A thin plastic fender covers each wheel of an indoor transport robot. Its top needs a support from the drive housing beside the wheel.

Datum: the wheel's centre; "out" is along the axle, away from the robot.
1. The drive housing has a flat top, 46 mm up, from 61 to 45 mm inboard. It can be drilled and tapped.
2. The fender's underside is 84 mm up. It is held by one M3 screw from above, 24 mm out.
3. The wheel turns at a radius of 76 mm, and its inner face is 43 mm inboard. Keep at least 3 mm above the wheel.
4. Someone may press on the fender with 50 N; it must not touch the wheel.

The yearly need is 600 pieces, for dry halls.

The support has to climb beside the wheel and then reach over it, with only 8 mm between wheel and fender. A strip bent twice into a Z does both: a foot on the housing, a web flush with the housing's outer face and so 2 mm from the wheel, and an arm under the fender.

The strip is steel, 20 by 3 mm. That leaves 5 mm between arm and wheel. A push of 50 N at the screw acts on a 70 mm arm: 3.5 N m, or 117 MPa. The tip sinks about 1.6 mm, a third of the gap. Aluminium of the same size would sink three times as far and use nearly all of it.

Two M4 screws, 10 mm apart, hold the foot and keep it from turning. The fender's M3 thread is cut straight into the sheet, which gives it six turns and saves a loose nut in the narrow gap over the wheel. It is laser-cut, bent to a 3 mm inside radius and zinc-plated. The foot's two holes come within 2.3 mm of the bend, less than the sheet's thickness, and bending would pull them out of shape. So they are left out of the laser's cut and drilled to 4.5 mm after bending, before the zinc.

The model, in CadQuery:

```python
"""Fender stay. The origin is the wheel's centre; y points up and z out along the axle."""

import cadquery as cq
from cadquery.selectors import NearestToPointSelector

WHEEL_Y = 237
BRACKET_W = 92
BRACKET_OUT = -45
COVER_WALL = 3
FENDER_R = 87
FENDER_SCREW_Y = 261
STAY_W, STAY_T, STAY_BEND, STAY_TOP, STAY_HEEL, STAY_TIP, STAY_SCREW_Z = 20, 3, 3, FENDER_R - COVER_WALL, -63, 31, -55.5
CLEARANCE = {3: 3.4, 4: 4.5, 5: 5.5, 6: 6.6, 8: 9, 10: 11}

foot, web, arm = BRACKET_W / 2, BRACKET_OUT, STAY_TOP - STAY_T

stay = (
    cq.Workplane("YZ")
    .polyline([
        (foot, STAY_HEEL),
        (foot, web),
        (arm, web),
        (arm, STAY_TIP),
        (arm + STAY_T, STAY_TIP),
        (arm + STAY_T, web - STAY_T),
        (foot + STAY_T, web - STAY_T),
        (foot + STAY_T, STAY_HEEL),
    ])
    .close()
    .extrude(STAY_W / 2, both=True)
    .edges(NearestToPointSelector((0, foot, web)) + NearestToPointSelector((0, arm + STAY_T, web - STAY_T)))
    .fillet(STAY_BEND + STAY_T)
    .edges(NearestToPointSelector((0, foot + STAY_T, web - STAY_T)) + NearestToPointSelector((0, arm, web)))
    .fillet(STAY_BEND)
)

# not laser-cut: drilled after bending, for they come within 2.3 of the bend
stay_screws = (
    cq.Workplane("XZ", origin=(0, foot + STAY_T, 0))
    .pushPoints([(s * STAY_W / 4, STAY_SCREW_Z) for s in (-1, 1)])
    .circle(CLEARANCE[4] / 2)
    .extrude(STAY_T)
)

# tapped M3
fender_screw = (
    cq.Workplane("XZ", origin=(0, STAY_TOP, 0))
    .center(0, FENDER_SCREW_Y - WHEEL_Y)
    .circle(3 / 2)
    .extrude(STAY_T)
)

result = stay.cut(stay_screws).cut(fender_screw)
```
